Inner shell of a walking toy's left leg, 200,000 a year. From the flat joint with the outer shell, d runs toward the body; y runs backward from the hip, z up from the floor.

- Outline at the joint: y −13 to 19 at z 110, −17 to 20 at z 88, −20 to 24 at z 45.
- Hip: 5 mm shaft at y 0, z 112; the body's hub ends at d 11.45.
- A fixed 4 mm shaft enters at y 12, z 110.5. On it hangs a link, 4 mm wide with a 6.6 mm eye, at d −2.5 to 2.5; it runs down inside the leg to the foot at y 12, z 32.5.
- A drive lever at d 5.9 to 8.7 has eyes of 8 mm at the hip and 7.6 mm at z 99. It leaves through the top with two wires.
- Ankle: 3 mm pin, 30 long, z 34, through a lug 17.2 wide, both centred on the joint.
- Outer shell's 4.8 mm screw bosses: (0, 99), (6.8, 66.4), (1.6, 42.4), ending at d 0, 3.8, −4.2.
- The pelvis wall, d 11.9 to 13.2, has an 11.3 mm wide slot at z 99. There a leg forced with 0.45 N m must stop at 8.5°.

Most of this shell's work is at the hip, so I place those features first and let a 1.3 mm ABS skin join them. It is moulded with everything along one pull.

A 7.8 mm boss with a 5.08 mm bore runs on the hip shaft. The lever slips over this boss and over the screw tube at z 99; two posts 13 mm apart make it turn with the leg. The same tube carries on outside as a 7.4 mm peg in the pelvis slot. It has 1.9 mm to go each way, which is 8.5° at 13 mm. There 0.45 N m is 35 N, a light load for a tube of that size.

A window of 5 by 8 mm lets the leg swing round the fixed shaft. The top is open for lever and wires. At the ankle, a boss with a blind hole holds the pin's end and stops 0.25 mm short of the lug.

The screws go in from this side, where the other leg hides them.

CAD program (build123d, mm):

```python
"""Left inner leg. X is the brief's y, Y is its z, and d runs toward -Z.

The functions draw the right leg's shell, toward +Z; the last lines mirror it.
"""

import math
from bisect import bisect
from functools import cache
from itertools import accumulate
from build123d import *

SUB, CUT = Mode.SUBTRACT, Mode.INTERSECT
WALL = 1.3
PLAY = 0.25
PIVOT_PLAY = 0.08
DRAFT = 1
GROOVE_W, GROOVE_DEEP = 0.7, 0.35  # panel lines
CLEAR_D = 2.7
HEAD_BORE = 4.9
BOSS_D, TUBE_D, SEAT, NEST = 4.8, 7.2, 1.4, 0.8  # each boss nests in the end of its tube, and so locates the halves
HIP_Z = 112
ANKLE_Z = 34
LEG_X = 29.5
LINK_Y, LINK_DROP = 12, 1.5  # the parallelogram's second side lies this far behind and under hip and ankle
LINK_TOP = (LINK_Y, HIP_Z - LINK_DROP)
HIP_STOP, HIP_STOP_Z = 8.5, 99  # degrees at which a peg of a forced leg meets the pelvis; the crank swings it 6.9
SHAFT_D = 3
HIP_SHAFT_D, LINK_SHAFT_D = 5, 4  # they stay elastic to about 45 N sideways on a foot and 55 N on its toe
PELVIS_X = 17.6
THIGH_OUT = [(70, -12, 15.5, 11.8, 2.6, 2), (77, -15, 18, 13.2, 2.7, 2), (88, -16.6, 19.6, 14, 2.7, 2), (100, -15.8, 19.4, 12.6, 2.7, 2), (110, -13.4, 18.6, 9.4, 2.7, 2), (116, -9.6, 16, 6.4, 2.7, 2), (118.6, -5.5, 9, 4.4, 2.7, 2)]
THIGH_IN = [(70, -12, 15.5, 11.8, 2.6, 2), (77, -15, 18, 12.5, 2.7, 2), (88, -16.6, 19.6, 11.8, 2.8, 2), (100, -15.8, 19.4, 11.2, 3.4, 2), (110, -13.4, 18.6, 11.2, 4, 2), (116, -9.6, 16, 11.2, 4, 2), (118.6, -5.5, 9, 11.1, 4, 2)]
SHIN_ROWS = [(23, -10, 17, 16.4, 2.7, 4), (33, -14, 21.5, 17.5, 2.7, 5), (45, -15.6, 24, 18.3, 2.7, 6), (57, -15.2, 23, 16.6, 2.7, 5), (68, -13.8, 19.4, 12.8, 2.7, 3.5), (75, -12.8, 16.7, 10.9, 2.6, 2), (82, -12.5, 16.3, 10.2, 2.6, 2)]
GUARD_ROWS = [(30, -19.4, 3, 12.4, 4.2, -8), (45, -19.7, 3, 12.6, 4.2, -8), (60, -18.4, 3, 12, 3.8, -7), (70, -16, 3, 10.4, 3.2, -5), (78, -13.8, 3, 9.3, 2.8, -4), (84, -12.6, 3, 8.4, 2.7, -4)]
KNEE = [(-22, 78.6), (-11, 77), (-1, 72.6), (5, 72.6), (13, 76), (24, 78)]  # lower edge of the thigh
HEM = [(-24, 35.8), (-13.5, 35.6), (-11.5, 33.6), (-4, 26.6), (4.5, 26.6), (11, 31.4), (16, 34), (28, 36.6)]  # lower edge of the shin
THIGH_LINE = [(8, 105.8), (-1.5, 105.4), (-7.4, 101), (-10, 90), (-10, 83), (-10.2, 78.6)]
THIGH_LINE_IN = [(9, 92), (0, 92), (-6.2, 88.5), (-8, 82.6), (-6, 78.2), (1, 75.2), (8, 76.2)]
SHIN_LINE = [(-9.4, 60.6), (-6.6, 57.4), (-5.8, 51), (-6, 41), (-7.2, 35.4), (-8.6, 32.8)]
LEG_SCREWS = [(0, HIP_STOP_Z, NEST), (6.8, 66.4, -3), (1.6, 42.4, 5)]  # the second tube ends short of the link, which passes behind its boss
HIP_CAP_SEAT = 2.6
HIP_BOSS_D = 7.8
LINK_W = 4
LUG_W = 17.2


def tan(degrees):
    return math.tan(math.radians(degrees))


def inset(points, by):
    """An outline moved inward."""
    turn = math.copysign(1, sum(a[0] * b[1] - a[1] * b[0] for a, b in zip(points, points[1:] + points[:1])))
    out = []
    for a, b, c in zip(points[-1:] + points[:-1], points, points[1:] + points[:1]):
        u, v = (Vector(b) - Vector(a)).normalized(), (Vector(c) - Vector(b)).normalized()
        way = (u + v) * (turn * by / (1 + u.dot(v)))
        out.append((b[0] - way.Y, b[1] + way.X))
    return out


def box(x0, x1, y0, y1):
    return [(x0, y0), (x1, y0), (x1, y1), (x0, y1)]


def prism(points, z0, z1, draft=DRAFT, r=0, at=Plane.XY):
    """An outline at z0, with corners of radius r, that narrows by the draft on its way to z1."""
    points = list(points)
    with BuildPart() as part:
        for z, by in ((z0, 0), (z1, abs(z1 - z0) * tan(draft))):
            with BuildSketch(at.offset(z)) as outline:
                with BuildLine():
                    Polyline(*inset(points, by), close=True)
                make_face()
                if r:
                    fillet(outline.vertices(), r)
        loft(ruled=True)
    return part.part.solid()


def post(at, d, z0, z1, draft=0.65, on=Plane.XY):
    """A round post or hole, d across at z0, that widens by the draft on its way to z1."""
    plane = Plane(on.from_local_coords((*at, z0)), x_dir=on.x_dir, z_dir=on.z_dir * (z1 - z0))
    length = abs(z1 - z0)
    return Solid.make_cone(d / 2, d / 2 + length * tan(draft), length, plane) if draft else Solid.make_cylinder(d / 2, length, plane)


def turned(*runs, at=Plane.XY, seam=0):
    """A body turned about Z. Each run is a corner (radius, z), or a list of them that one curve passes through."""
    plane = Plane(at.origin, x_dir=at.x_dir, z_dir=-at.y_dir)
    runs = [run if isinstance(run, list) else [run] for run in runs]
    with BuildPart() as part:
        with BuildSketch(plane):
            with BuildLine():
                for run, following in zip(runs, runs[1:] + runs[:1]):
                    if len(run) == 3:
                        ThreePointArc(*run)
                    elif len(run) > 3:
                        Spline(*run)
                    if math.dist(run[-1], following[0]) > 1e-6:
                        Line(run[-1], following[0])
            make_face()
        revolve(axis=Axis(at.origin, at.z_dir))
    return part.part.solid().rotate(Axis(at.origin, at.z_dir), seam)


def half_space(z, way):
    """All that lies above (1) or below (-1) a level."""
    return Solid.make_box(600, 600, 150, Plane((-300, -300, z if way > 0 else z - 150)))


def even(rows, count):
    """Rows at even steps, on curves that pass through the given ones and never overshoot them."""
    steps = [math.hypot(b[0] - a[0], max(abs(v - u) for u, v in zip(a[1:4], b[1:4]))) for a, b in zip(rows, rows[1:])]
    rates = [[(v - u) / h for u, v in zip(a, b)] for a, b, h in zip(rows, rows[1:], steps)]
    slopes = [rates[0], *([2 * p * q / (p + q) if p * q > 0 else 0 for p, q in zip(a, b)] for a, b in zip(rates, rates[1:])), rates[-1]]
    run, out = [0, *accumulate(steps)], []
    for i in range(count):
        s = i * run[-1] / (count - 1)
        k = min(bisect(run, s), len(steps)) - 1
        t, h = (s - run[k]) / steps[k], steps[k]
        out.append([(1 + 2 * t) * (1 - t) ** 2 * a + t * (1 - t) ** 2 * h * p + t * t * (3 - 2 * t) * b + t * t * (t - 1) * h * q
                    for a, b, p, q in zip(rows[k], rows[k + 1], slopes[k], slopes[k + 1])])
    return out


def handle(fullness):
    """The handle of the cubic that draws a quarter of that fullness."""
    return (2 ** (-1 / fullness) - 0.5) / 0.375


def hull(rows, wall=0.0, count=12):
    """Half a smooth body along Y, through rows (y, x0, x1, depth, fullness, crown), from just under XY upward.
    With a wall it lies so far inside that skin (outside, if negative). Its sides and both ends have draft."""
    rows = even(rows, count)
    near = [(rows[max(k - 1, 0)], rows[min(k + 1, count - 1)]) for k in range(count)]
    flares = [[way * (b[i] - a[i]) / (b[0] - a[0]) for i, way in ((1, -1), (2, 1), (3, 1))] for a, b in near]
    heights = [row[0] + wall * math.sin(math.atan(sum(flare) / 3)) for row, flare in zip(rows, flares)]
    heights[0], heights[-1] = rows[0][0] + wall, rows[-1][0] - wall
    if wall > 0:
        for k in range(1, count - 1):
            heights[k] = max(heights[k], heights[k - 1] + 0.5 * (rows[k][0] - rows[k - 1][0]))
            heights[-1 - k] = min(heights[-1 - k], heights[-k] - 0.5 * (rows[-k][0] - rows[-1 - k][0]))
    sections = []
    for k, ((y, x0, x1, depth, fullness, crown), flare, height) in enumerate(zip(rows, flares, heights)):
        left, right, top = (wall * math.hypot(1, m) - m * (height - y) for m in flare)
        x0, x1, depth, full = x0 + left, x1 - right, depth - top, handle(fullness)
        rise = full * depth
        lean0, lean1 = (tan(1.2) * (rise + 1) * math.hypot(1, m) for m in flare[:2])
        poles = [(x0, -1), (x0 + lean0, rise), (crown + (x0 + lean0 - crown) * full, depth), (crown + (x1 - lean1 - crown) * full, depth), (x1 - lean1, rise), (x1, -1)]
        tilt = tan(0.8) * (1 - 2 * k / (count - 1))
        poles = [Vector(x, height + tilt * z, z) for x, z in poles]
        sections.append(Wire([Edge.make_bspline(poles, [0, 0, 0, 0, 1, 1, 2, 2, 2, 2], 3), Edge.make_line(poles[-1], poles[0])]))
    return Solid.make_loft(sections)


def panel_line(points, floor):
    """The cutter of a panel line that follows the points, down to the given body."""
    middle = Edge.make_spline([Vector(at) for at in points])
    left, right = ([middle @ (k / 12) + (middle % (k / 12)).rotate(Axis.Z, turn) * GROOVE_W / 2 for k in range(13)] for turn in (90, -90))
    with BuildPart() as line:
        with BuildSketch():
            with BuildLine():
                Spline(*left)
                Spline(*right)
                Line(left[0], right[0])
                Line(left[-1], right[-1])
            make_face()
        extrude(amount=40)
        add(floor, mode=SUB)
    return line.part


def less(body, *cutters):
    """A body with others taken out of it."""
    with BuildPart() as part:
        add(body)
        for cutter in cutters:
            if cutter:
                add(cutter, mode=SUB)
    return part.part


def bore(at, d, z0, narrowest, z1, land=0, draft=0.55):
    """A long bore that two core pins form; one that grips has a straight land."""
    return post(at, d, narrowest - land, z0, draft).fuse(*[post(at, d, narrowest - land, narrowest, 0)] if land else [], post(at, d, narrowest, z1, draft))


def tubes(screws, top=45, on=Plane.XY):
    return [post((x, y), TUBE_D, -meet, top, on=on) for x, y, meet in screws]


def seat(meet):
    """Where a screw's head bears in its tube."""
    return NEST + SEAT - meet


def tube_bores(screws, on=Plane.XY):
    """Nest, clearance hole and room for head and driver."""
    bores = []
    for x, y, meet in screws:
        nest = BOSS_D / 2 + 0.1
        profile = [(0, -meet - 1), (nest + 0.2, -meet - 1), (nest + 0.2, -meet), (nest, NEST - meet), (CLEAR_D / 2, NEST - meet), (CLEAR_D / 2, seat(meet)),
                   (HEAD_BORE / 2, seat(meet)), (HEAD_BORE / 2 + 50 * tan(0.65), seat(meet) + 50), (0, seat(meet) + 50)]
        bores.append(turned(*profile, at=on.shift_origin(on.from_local_coords((x, y, 0)))))
    return bores


def rib(x0, x1, y0, y1, tip, root=45):
    """A rib that thickens from its tip to its root."""
    return prism(box(x0, x1, y0, y1), tip, root, -0.6)


def lead_in(at, d, z, way, size=0.5):
    """The chamfer at the mouth of a bore that runs that way from z."""
    return post(at, d - 0.2, z + way * (size + 0.1), z - way * 0.01, 45)


@cache
def thigh(outer, wall):
    return hull(THIGH_OUT if outer else THIGH_IN, wall, 14)


@cache
def shin(wall):
    return hull(SHIN_ROWS, wall, 10)


def above(edge, lift=0.0, draft=DRAFT):
    """What lies above an edge in a leg's side view."""
    return prism([(x, y + lift) for x, y in edge] + [(edge[-1][0], 130), (edge[0][0], 130)], -2, 30, draft)


@cache
def leg(outer, wall):
    with BuildPart() as upper:
        add(thigh(outer, wall))
        add(above(KNEE, wall * 1.2, 2), mode=CUT)
    with BuildPart() as part:
        add(shin(wall))
        add(hull(GUARD_ROWS, wall, 8))
        add(upper.part)
    return part.part


def leg_half(outer, inside):
    ankle = less(post((0, ANKLE_Z), 6, LUG_W / 2 + PLAY, 30), post((0, ANKLE_Z), SHAFT_D, 16, 0, 0.55))
    with BuildPart() as part:
        add(leg(outer, 0))
        add(above(HEM), mode=CUT)
        add(half_space(0, -1), mode=SUB)
        add(less(leg(outer, WALL), inside + [ankle]), mode=SUB)
        add(panel_line(THIGH_LINE if outer else THIGH_LINE_IN, thigh(outer, GROOVE_DEEP)), mode=SUB)
        add(panel_line(SHIN_LINE, shin(GROOVE_DEEP)), mode=SUB)
        add(bore((0, HIP_Z), HIP_SHAFT_D + PIVOT_PLAY, -1, HIP_CAP_SEAT - 0.6 if outer else 10, 20), mode=SUB)
        add(lead_in((0, HIP_Z), HIP_SHAFT_D + PIVOT_PLAY, *((0, 1, 0.3) if outer else (THIGH_IN[4][3] + 0.05, -1))), mode=SUB)
    return part.part


def lever_gap():
    """The opening at the top of the thigh, for the hip lever and the wires."""
    return prism(box(-5.2, 5.6, HIP_Z + HIP_BOSS_D / 2 + 0.2, 125), -1, 20, -0.6)


@cache
def inner_leg():
    (y, z), travel = LINK_TOP, LINK_Y * tan(HIP_STOP) + 0.2
    guides = [rib(y + way * (LINK_W / 2 + 0.6), y + way * (LINK_W / 2 + 1.7), z - 13, z - 9, 0.5) for way in (1, -1)]  # keep the link's eye behind its window
    with BuildPart() as part:
        add(leg_half(False, tubes(LEG_SCREWS) + guides + [post((0, HIP_Z), HIP_BOSS_D, 0.1, 20)]))
        add(tubes([screw for screw in LEG_SCREWS if screw[2] > 0], 1))
        add(post((0, HIP_STOP_Z), TUBE_D + 0.2, LEG_X - PELVIS_X + WALL + 0.2, 10.4))  # the stop peg
        add(tube_bores(LEG_SCREWS) + [lever_gap()], mode=SUB)
        r = LINK_SHAFT_D / 2
        add(prism(box(y - r - 0.6, y + r + 0.4, z - r - travel, z + r + travel), 0, 20, -0.6, r=r + 0.3), mode=SUB)  # the link shaft passes here
    return part.part


shape = inner_leg()

with BuildPart() as part:
    add(shape)
    mirror(about=Plane.XY, mode=Mode.REPLACE)

result = part.part
```
